Cold vapour returns from a cooler's evaporator to its compressor through this line.

Positions (x right, y back, z up) are from the floor under the middle of the cabinet's face.
- Start: connector for 6 mm tube at (150, 369), opening upward; its socket runs from z = 1,630 up to its mouth at 1,641. The line leaves through the room's ceiling, whose top is at z = 1,675 there; the roof is at 1,739.
- Back wall: foam space from y = 403 to 455.
- Floor of the foam: z = 294, with a 24 mm wide notch centred at (185, 425).
- A 2 mm capillary runs beside it at x = 189, y = 425, from z = 270 to 1,705, and must touch it for heat exchange.
- End: compressor stub for 6 mm tube, mouth at (150, 330, 190), facing forward, 8 mm deep. The compressor rocks on rubber feet; apart from this stub, it and its tray reach x = 138.
- Joints can't be reached once foamed.
- 4,000 a year.

With no joint allowed in the foam, the line is one piece of tube, bent to shape. Copper solders to the capillary, conducts heat well and brazes to the compressor. The tube is 6 mm with a 0.7 mm wall, and all bends have a 15 mm radius, 2.5 times its diameter.

From the connector it rises to z = 1,705, midway between ceiling and roof, crosses to the back wall and drops straight down at x = 185, y = 425. That straight run gives the capillary 1.4 m of contact, and foam surrounds the pair on both sides.

A direct way from the notch to the stub would be short and stiff, and the rocking compressor would work its joint loose. So the line goes down to z = 135, forward to y = 230, up to the stub's height and back into it. That makes about half a metre of free tube with three bends, which flexes instead. It stays outside x = 138 all the way.

The part in FreeCAD (millimetres):

```python
"""Suction line."""

from math import cos, tan

import FreeCAD as App
import Part
from FreeCAD import Vector

COLD_Y = 364
COLD_T = 1
COIL_D = 8
COIL_R = 30
COIL_PASSES = 6
PORT_Z = 1630
PORT_X, COIL_Y = COIL_R * (COIL_PASSES - 1), COLD_Y + COLD_T + COIL_D / 2
POT_AT = (25, 360)
STUB_X, STUB_L, STUB_Z, SOCKET = 125, 30, 190, 8
SUCTION_AT = (POT_AT[0] + STUB_X, POT_AT[1] - STUB_L, STUB_Z)
SUCTION_D, SUCTION_WALL, LINE_R = 6, 0.7, 15
LINE_X = 185
LINE_Y = 425
LINE_TOP = 1705
LOOP_Y = 230
LOOP_Z = 135


def route(corners, radius):
    """Straights and bends through the corners."""
    points = [Vector(*corner) for corner in corners]
    at = points[0]
    edges = []
    for a, b, c in zip(points, points[1:], points[2:]):
        before, after = (b - a).normalize(), (c - b).normalize()
        half = before.getAngle(after) / 2
        back = radius * tan(half)
        start, end = b - before * back, b + after * back
        middle = b + (after - before).normalize() * (radius / cos(half) - radius)
        edges.append(Part.LineSegment(at, start).toShape())
        edges.append(Part.Arc(start, middle, end).toShape())
        at = end
    edges.append(Part.LineSegment(at, points[-1]).toShape())
    return Part.Wire(edges)


LOOP = [(LINE_X, LINE_Y, LOOP_Z), (LINE_X, LOOP_Y, LOOP_Z), (SUCTION_AT[0], LOOP_Y, STUB_Z)]  # lets the compressor rock
SUCTION_PATH = [(PORT_X, COIL_Y, PORT_Z + 2), (PORT_X, COIL_Y, LINE_TOP), (LINE_X, LINE_Y, LINE_TOP), *LOOP, (SUCTION_AT[0], SUCTION_AT[1] + SOCKET, STUB_Z)]

path = route(SUCTION_PATH, LINE_R)
outer, inner = [
    path.makePipeShell([Part.Wire([Part.makeCircle(radius, Vector(*SUCTION_PATH[0]))])], True, False)
    for radius in (SUCTION_D / 2, SUCTION_D / 2 - SUCTION_WALL)
]
result = outer.cut(inner)
Part.show(result)
```
